A small robot's box is closed by this lid plate, which also carries a hollow shell shaped like a computer mouse. One is needed a year, for indoor use. Positions are (x,y) in mm from the drive axle's middle; heights are from the plate's underside.

- Cover the box's rim: x −41 to 79, up to y ±39.3.
- Four M3 screws come from below at (−34.6,±25.7) and (65.5,±22.5). Their tubes end 8 below the underside, each in a tapered socket 7.6 to 6.8 across and 1 deep.
- The shell is held by 2.9 mm screws from below at (−33,0) and (10,±29).
- Electronics and wires stand up through x −23.5 to 8, y ±26.
- Two batteries lie below, their tops 1.3 under the plate, at x 13 to 59 and y ±3 to ±29.5. A foam strip 12 x 44 x 4 must press on both, squeezed to about 2.5.
- A hand may press on the shell with 50 N.

A flat plate with a few bosses suits a filament print in PETG, laid face down so that the visible side is smooth and the bosses grow upward without supports.

The plate is 2 mm thick and overhangs the box's rim. The electronics need a window of 34 x 56, which leaves only narrow strips beside it. A rib 5 deep and 1.6 thick under each strip stiffens it against the hand. It runs from x −16 to 22, so the rear 9 mm of each strip has no rib: there the box's wall closes in, leaves no room for one, and carries the strip on its rim.

Four bosses, 8 across and 8 long, reach down to the screw tubes. Each ends in a tapered spigot that centres the lid in its socket. They are bored 4 mm for heat-set M3 inserts, because the lid comes off at every battery change and threads cut in plastic would wear.

The foam strip sits in a recess 1.2 deep. With the 1.3 gap below, that squeezes it from 4 to 2.5.

The model, in CadQuery:

```python
"""Deck."""

import cadquery as cq

LID_SCREWS = [(x, side * y) for x, y in ((-34.6, 25.7), (65.5, 22.5)) for side in (-1, 1)]
LID_BOSS_D = 8
LID_BOSS_H = 8
SPIGOT_H = 1
M3_CLEAR = 3.4
DECK_T = 2
DECK_NEAR = [(-44.4, -32), (-29, -32.4), (-20.5, -35.8), (-14, -38), (-7, -39.4), (3, -39.8), (12, -39), (23.5, -36.5), (33, -34.5), (40, -34.2), (64.5, -34)]
DECK_NOSE = [(71.5, -27), (76, -22), (82, -7), (84.5, 7.5), (83, 22.5), (77, 33)]
DECK_FAR = [(64.5, 36), *[(x, -y) for x, y in DECK_NEAR[-4::-1]]]
WINDOW_X, WINDOW_L, WINDOW_W, WINDOW_R = -8, 34, 56, 6  # the Nano and the plugs stand up through the deck
DECK_RIB_AT, DECK_RIB_L, DECK_RIB_T, DECK_RIB_H = (3, 33), 38, 1.6, 5  # under the strips beside the window
DECK_SEAM, DECK_SEAM_W, DECK_SEAM_DEPTH = [(32.4, -35.2), (40, -29), (52, -22)], 0.8, 0.4  # a shallow groove on each side of the top face, which only looks like a joint
MOUSE_SCREWS = [(-33, 0), (10, -29), (10, 29)]
FOAM_X = 28
FOAM_W = 12
FOAM_L = 44
FOAM_SEAT = 1.2

window = (
    cq.Workplane("XY")
    .center(WINDOW_X, 0)
    .rect(WINDOW_L, WINDOW_W)
    .extrude(DECK_T)
    .edges("|Z")
    .fillet(WINDOW_R)
)
deck = cq.Workplane("XY").polyline(DECK_NEAR + DECK_NOSE + DECK_FAR).close().extrude(DECK_T).cut(window)

seam = (
    cq.Workplane("XY", origin=(0, 0, DECK_T))
    .moveTo(*DECK_SEAM[0])
    .threePointArc(*DECK_SEAM[1:])
    .offset2D(DECK_SEAM_W / 2)
    .extrude(-DECK_SEAM_DEPTH)
)
deck = deck.cut(seam).cut(seam.mirror("XZ"))

rib = (
    cq.Workplane("XZ", origin=(DECK_RIB_AT[0], -DECK_RIB_AT[1], 0))
    .polyline([
        (-DECK_RIB_L / 2, 0),
        (DECK_RIB_L / 2, 0),
        (DECK_RIB_L / 2 - DECK_RIB_H, -DECK_RIB_H),
        (-DECK_RIB_L / 2 + DECK_RIB_H, -DECK_RIB_H),
    ])
    .close()
    .extrude(DECK_RIB_T / 2, both=True)
)
deck = deck.union(rib).union(rib.mirror("XZ"))

# Bosses with spigots and seats for M3 heat-set inserts
boss = (
    cq.Workplane("XZ")
    .polyline([
        (0, 0),
        (LID_BOSS_D / 2, 0),
        (LID_BOSS_D / 2, -LID_BOSS_H),
        (3.5, -LID_BOSS_H),
        (3.1, -LID_BOSS_H - SPIGOT_H),
        (2, -LID_BOSS_H - SPIGOT_H),
        (2, -1.5),
        (0, -1.5),
    ])
    .close()
    .revolve(360, (0, 0, 0), (0, 1, 0))
)
for x, y in LID_SCREWS:
    deck = deck.union(boss.translate((x, y, 0)))

# seat of the battery pad
deck = deck.cut(cq.Workplane("XY").center(FOAM_X, 0).rect(FOAM_W + 1, FOAM_L + 1).extrude(FOAM_SEAT))
deck = deck.cut(cq.Workplane("XY").pushPoints(MOUSE_SCREWS).circle(M3_CLEAR / 2).extrude(DECK_T))

result = deck
```
